The pistol grip of a measuring instrument is closed from two halves, and along the seam at its front and at its back a non-slip insert must fill the opening and resist being picked out by fingers. The grip's skin on the seam is the datum, and curves outward there at a radius of 300 mm; the opening is 70 mm long with round ends and 8 mm wide down to 0.8 mm below the skin, then narrows to 5 mm wide and 69.8 mm long between the halves' edges down to 2.4 mm, and behind those edges 5 mm of depth from the skin is free. Hands may be damp or dusty, at 0 to 40 °C, and 6,000 inserts are used a year, each laid into one half before the other closes on it.

Since the halves close round the insert, its own section can hold it without glue. I make it an I: a cap 8 mm wide, a 5 mm neck between the edges, and an 8 mm foot behind them, down to 3.6 mm. The foot hooks 1.5 mm behind each long edge, so fingers cannot lift the long sides. At the tips of the round ends, a neck that fills the 69.8 mm opening would leave it only (70 - 69.8) / 2 = 0.1 mm of hook, and a fingernail could start to lift the strip there. So the neck is 67 mm long, which makes room for (70 - 67) / 2 = 1.5 mm of hook all round. The halves' edges must follow it in: I ask their designer to shorten the opening round the neck from 69.8 to 67 mm before the moulds are made, for without that the tips still hook only 0.1 mm.

EPDM rubber grips a damp hand and gives enough to fill an opening of its own size. It is compression moulded, parted along the middle of the section, and a slide forms the studded face.

The whole strip follows the 300 mm radius, so it lies in the grip unstrained. The cap stands 0.9 mm above the skin at the seam. On it are three rows of 31 small cones at 2 mm pitch, which bring the top to 1.35 mm and give the fingers edges to hold.

CAD program (FreeCAD, mm):

```python
"""Grip strip."""

import math
import FreeCAD as App
import Part
from FreeCAD import Vector

STRIP_R = 300
STRIP_LAYERS = [(70, 8, 0.9, -0.8), (67, 5, -0.8, -2.4), (70, 8, -2.4, -3.6)]  # cap, neck, foot: length, width, top, bottom
STUD_PITCH, STUD_ROWS = 2, 31


def slot(length, width):
    r = width / 2
    x = length / 2 - r
    wire = Part.Wire([
        Part.LineSegment(Vector(-x, -r, -10), Vector(x, -r, -10)).toShape(),
        Part.Arc(Vector(x, -r, -10), Vector(x + r, 0, -10), Vector(x, r, -10)).toShape(),
        Part.LineSegment(Vector(x, r, -10), Vector(-x, r, -10)).toShape(),
        Part.Arc(Vector(-x, r, -10), Vector(-x - r, 0, -10), Vector(-x, -r, -10)).toShape(),
    ])
    return Part.Face(wire).extrude(Vector(0, 0, 20))


def strip_blank():
    layers = []
    for length, width, top, bottom in STRIP_LAYERS:
        outline = slot(length, width)
        outer = Part.makeCylinder(STRIP_R + top, 10, Vector(0, -5, -STRIP_R), Vector(0, 1, 0))
        inner = Part.makeCylinder(STRIP_R + bottom, 10, Vector(0, -5, -STRIP_R), Vector(0, 1, 0))
        layers.append(outer.cut(inner).common(outline))
    return layers[0].multiFuse(layers[1:])


stud = Part.makeCone(0.8, 0.45, 0.55, Vector(0, 0, STRIP_R + STRIP_LAYERS[0][2] - 0.1))
studs = []
for i in range(STUD_ROWS):
    angle = math.degrees((i - STUD_ROWS // 2) * STUD_PITCH / STRIP_R)
    for j in (-1, 0, 1):
        placed = stud.copy()
        placed.Placement = App.Placement(
            Vector(0, j * STUD_PITCH, -STRIP_R), App.Rotation(Vector(0, 1, 0), angle)
        )
        studs.append(placed)

result = strip_blank().multiFuse(studs)
Part.show(result)
```
